- One of two supports for a small roller, over which two rope tails leave a climbing robot.
- Datum: the upper face of a bridge of 3 mm stainless 304 sheet, which carries the ears and may be slotted for them.
- The roller's axis lies 50 mm above the bridge. Its 6 mm pin is pressed into both ears. The roller is 14 mm in diameter and needs 40 mm between them. The ropes are 10.5 mm thick.
- Both ears pass through a window 57 mm wide.
- Two M5 screws hold the bridge down in line with one ear. Their heads are 8.5 mm wide; one is centred 11 mm from the roller's axis toward the tail, the other 15 mm toward the nose.
- With 500 m of each rope hanging, the roller gets 330 N along the robot toward its tail, 550 N down onto the bridge, and 75 N along its own axis. The ropes run off centre, so one ear takes about two thirds of the first two.
- Wet ropes rub past, so edges must be smooth and nothing may rust.
- 300 a year.

The pull toward the tail bends the busier ear about its foot: 220 N × 50 mm = 11 N m. I set the sheet on edge to that pull. With 3 mm thickness, a 14 mm foot and rounded edges the section modulus is 92 mm³, and the stress 119 MPa. A rope that leans on an ear pushes it 12 mm above the roller's axis. This push along the roller is shared, since the pressed pin ties both ears into a frame: 75 × 62 / 4 = 1.16 N m on 20 mm³ adds about 58 MPa. The push onto the bridge, 367 N on 41 mm² and 2 mm off the foot's middle, adds 17 MPa. The sum, 194 MPa, stays below the yield of 304, at about 210. Beside the pin's hole, the leaning rope's 75 × 12 = 0.9 N m on 10 mm³ makes about 90 MPa.

304 matches the bridge, so the ear can be welded to it and polished with it. A tenon 8 mm wide and 2.5 deep drops into a slot and sets its place before welding. The foot clears each screw head by only 1.75 mm, so the weld runs along the ear's two faces and not round its ends.

The outline is laser-cut, with a 6 mm radius at both upper corners, where a rope may rub. The ear also keeps the ropes on the roller: its top lies 18 mm above the axis, a rope's thickness over the roller. A top only 6.5 mm above the axis would lie 0.5 mm below the roller's surface, and the sideways push could carry a rope over it. The corner radius leaves the sheet's own edges sharp, and they would chafe the ropes; from the foot up they are rounded to 1 mm. The pin's hole is drilled and reamed to 6 mm, because a laser-cut hole is too rough for a press fit. Two ears of 3 mm are 46 mm wide over all, and pass the window.

The model, in CadQuery:

```python
"""Roller ear, drawn flat: x runs toward the robot's nose, y up from the bridge, and z = 0 is the middle of the sheet.
The origin is the robot's: the bridge's upper face lies at y = 207, and the roller's axis at x = 437, y = 257."""

import cadquery as cq

PLATE = 3
CHEEK_TOP = 198
ROPE_PLATE = 6
TAIL_ROLLER = (437, 257)
ROPE_DECK = CHEEK_TOP + ROPE_PLATE
EAR_TENON = (435, 443)

(y0, y1), (y, z), foot = EAR_TENON, TAIL_ROLLER, ROPE_DECK + PLATE
ear = (
    cq.Workplane("XY")
    .workplane(offset=-PLATE / 2)
    .polyline([
        (y0, foot),
        (y0, ROPE_DECK + 0.5),
        (y1, ROPE_DECK + 0.5),
        (y1, foot),
        (y1 + 3, foot),
        (y + 6.5, z + 18),
        (y - 6.5, z + 18),
        (y0 - 3, foot),
    ])
    .close()
    .extrude(PLATE)  # its top stands a rope's thickness over the roller
    .edges("|Z").edges(">Y").fillet(6)
)
ear = ear.faces("|Z").edges().filter(lambda e: e.Center().y > foot + 1).fillet(1)  # the ropes rub here
ear = ear.faces(">Z").workplane(origin=(y, z, 0)).hole(6)

result = ear
```
